This is the main body of a power wheelchair's drive wheel, for a 3.00-8 tyre with tube: bead seat 202.4 mm across, beads 46 mm apart, 3.45 bar, pressing each lip outward with about 10 kN. A depot must change the tyre with hand tools and no levers, so the inboard lip is a separate 8 mm ring, held by six M6 screws on a 188 mm circle, and its joint face is the inboard bead plane. Measured outboard from the tyre's centre plane, the hub's mounting face is at 21 mm, 122 mm across, with a 65.9 mm spigot reaching 42 mm and four tapped M8 holes on a 104 mm circle. The tube's angled 8 mm valve must be reachable from outside. The wheel carries 1,200 N over sills and 93 N m in braking; 800 a year, outdoors.

Six spokes, a barrel and a lip in one piece suit a casting, and 800 a year suits sand moulds. A356 casts well. Walls have 2° of draft, and the bead seat, faces and 66 mm pilot bore are turned afterwards.

The outboard lip is 232 mm across and 7 mm thick, with a 2.5 mm root fillet. The windows flare outward and thin its root to about 5.3 mm. There, 10 kN round the seat gives 116 N mm per mm of edge, or about 25 MPa, against roughly 90 for the metal as cast.

The inboard side has no lip, so the tyre slides straight on. A boss behind each spoke takes a ring screw, tapped 18 mm deep; each screw's share of the 10 kN is 1.67 kN. But the bead presses at about 108.6 mm radius, outside the screws at 94 mm, and the ring pries on the boss's inner edge at 87.6 mm, so each screw must hold up to 1.67 × 21 / 6.4 = 5.5 kN. It must be tightened to more than that; an M6 of class 8.8 has a proof load of 11.6 kN.

The 9 mm disc bolts against the hub through four 9 mm holes with 18 mm spot faces. Braking puts 93 / 0.052 / 4 = 450 N on each bolt. The valve hole passes through the barrel behind a window. Shallow grooves on the spokes stop short of the lip's root.

The model, in CadQuery:

```python
"""Rim. Cast split rim for a 3.00-8 tyre, which slides on from the inner side; +z is outboard."""

import math
import cadquery as cq


def polar(radius, angle, centre=(0, 0)):
    return centre[0] + radius * math.cos(math.radians(angle)), centre[1] + radius * math.sin(math.radians(angle))


CLEAR = {4: 4.5, 5: 5.5, 6: 6.6, 8: 9, 10: 11}           # clearance holes
RIM_LIP_R, BEAD_R, RIM_HALF, RIM_LIP, LIP_FILLET, BARREL_R = 116, 101.2, 30, 7, 2.5, 96     # the 202.4 bead seat of an 8 inch rim
BEAD_Z = RIM_HALF - RIM_LIP
FLANGE_SCREW_R = 94
FLANGE_BOSS = 8
FLANGE_TAPPED = 18
FLANGE_DRILLED = 23
DISC_BACK, SPOKES, SPOKE_ROOT_R, SPOKE_GROOVE, CAST_DRAFT, CAST_FILLET = 21, 6, 63, (3, 1.2), 2, 2
WINDOW_FLARE = (105, 5)                                    # each window opens out toward the lip: radius at the face, and depth
WHEEL_BOLT_R, WHEEL_BOLTS, SPOT_FACE, GROOVE_RS, NOTCH_RS, NOTCH_Y = 52, 4, (18, 1.5), (46, 97), (92, 97), 9     # grooves and notches stop short of the lip's root
VALVE_D = 8
HUB_PILOT_D = 66


def rounded(corners):
    """A closed outline through (x, y) or (x, y, radius)."""
    points = [c[:2] for c in corners]
    sketch = cq.Sketch().polygon(points + points[:1])
    for x, y, radius in (c for c in corners if len(c) > 2):
        sketch = sketch.reset().vertices(cq.selectors.NearestToPointSelector((x, y, 0))).fillet(radius)
    return sketch.reset()


def turned(profile):
    """A round piece about Z from its half section (radius, z)."""
    return cq.Workplane("XZ").placeSketch(rounded(profile)).revolve(360, (0, 0, 0), (0, 1, 0))


def spoke_gap():
    """What lies between two spokes, about the X axis."""
    return rounded([(SPOKE_ROOT_R, -15, 16), (RIM_LIP_R, -52), (RIM_LIP_R, 52), (SPOKE_ROOT_R, 15, 16)])


WINDOW_R = BARREL_R - CAST_FILLET - 0.5


def spoke_window():
    return spoke_gap().circle(WINDOW_R, mode="i").clean().reset().vertices(">Y or <Y").fillet(3).reset()


def spoke_opening():
    back, (mouth, deep) = cq.Plane.XY(origin=(0, 0, DISC_BACK)), WINDOW_FLARE
    flare = turned([(0, RIM_HALF - deep), (WINDOW_R, RIM_HALF - deep), (2 * mouth - WINDOW_R, RIM_HALF + deep), (0, RIM_HALF + deep)])
    window = cq.Workplane(back).placeSketch(spoke_window()).extrude(RIM_HALF + deep - DISC_BACK, taper=-CAST_DRAFT)
    return (
        cq.Workplane(back)
        .placeSketch(spoke_gap())
        .extrude(2 * (RIM_HALF - DISC_BACK), taper=-CAST_DRAFT)
        .intersect(flare)
        .union(window)
    )


FLANGE_SCREWS = [polar(FLANGE_SCREW_R, 360 / SPOKES * (k + 0.5)) for k in range(SPOKES)]


def flange_bosses(low):
    """One behind each spoke, drafted down to z = low."""
    high = DISC_BACK + CAST_FILLET - low
    boss = cq.Solid.makeCone(FLANGE_BOSS - high * math.tan(math.radians(CAST_DRAFT)), FLANGE_BOSS, high, cq.Vector(0, 0, low))
    return (
        cq.Workplane("XY")
        .pushPoints(FLANGE_SCREWS)
        .eachpoint(lambda loc: boss.moved(loc), True, True)
        .intersect(cq.Workplane("XY").circle(BEAD_R - 2).extrude(2 * RIM_HALF, both=True))
    )


draft, tap_drill = (BEAD_Z + DISC_BACK) * math.tan(math.radians(CAST_DRAFT)), 2.5
part = turned([(HUB_PILOT_D / 2, DISC_BACK), (BARREL_R, DISC_BACK, CAST_FILLET), (BARREL_R + draft, -BEAD_Z), (BEAD_R - 1, -BEAD_Z), (BEAD_R, 1 - BEAD_Z), (BEAD_R, BEAD_Z, LIP_FILLET),
               (RIM_LIP_R, BEAD_Z), (RIM_LIP_R, RIM_HALF - 1.5), (RIM_LIP_R - 1.5, RIM_HALF), (HUB_PILOT_D / 2, RIM_HALF)])

opening = spoke_opening()
for k in range(SPOKES):
    part = part.cut(opening.rotate((0, 0, 0), (0, 0, 1), 360 / SPOKES * k))
part = part.union(flange_bosses(-BEAD_Z))

grooves = cq.Workplane("XY", origin=(0, 0, RIM_HALF))
for (start, end), y in ((GROOVE_RS, 0), (NOTCH_RS, NOTCH_Y), (NOTCH_RS, -NOTCH_Y)):
    grooves = grooves.pushPoints([((start + end) / 2, y)]).slot2D(end - start + SPOKE_GROOVE[0], SPOKE_GROOVE[0])
grooves = grooves.extrude(-SPOKE_GROOVE[1])
for k in range(SPOKES):
    part = part.cut(grooves.rotate((0, 0, 0), (0, 0, 1), 360 / SPOKES * (k + 0.5)))

part = (
    part.copyWorkplane(cq.Workplane("XY", origin=(0, 0, RIM_HALF)))
    .polarArray(WHEEL_BOLT_R, 0, 360, WHEEL_BOLTS)
    .cboreHole(CLEAR[8], SPOT_FACE[0], SPOT_FACE[1])
)

screw_hole = turned([(0, 0), (3, 0), (3, FLANGE_TAPPED), (tap_drill, FLANGE_TAPPED), (tap_drill, FLANGE_DRILLED - 1.5), (0, FLANGE_DRILLED)])
for x, y in FLANGE_SCREWS:
    part = part.cut(screw_hole.translate((x, y, -BEAD_Z)))

part = part.cut(cq.Workplane("YZ", origin=(-BEAD_R, 0, 0)).circle(VALVE_D / 2).extrude(10))

result = part
```
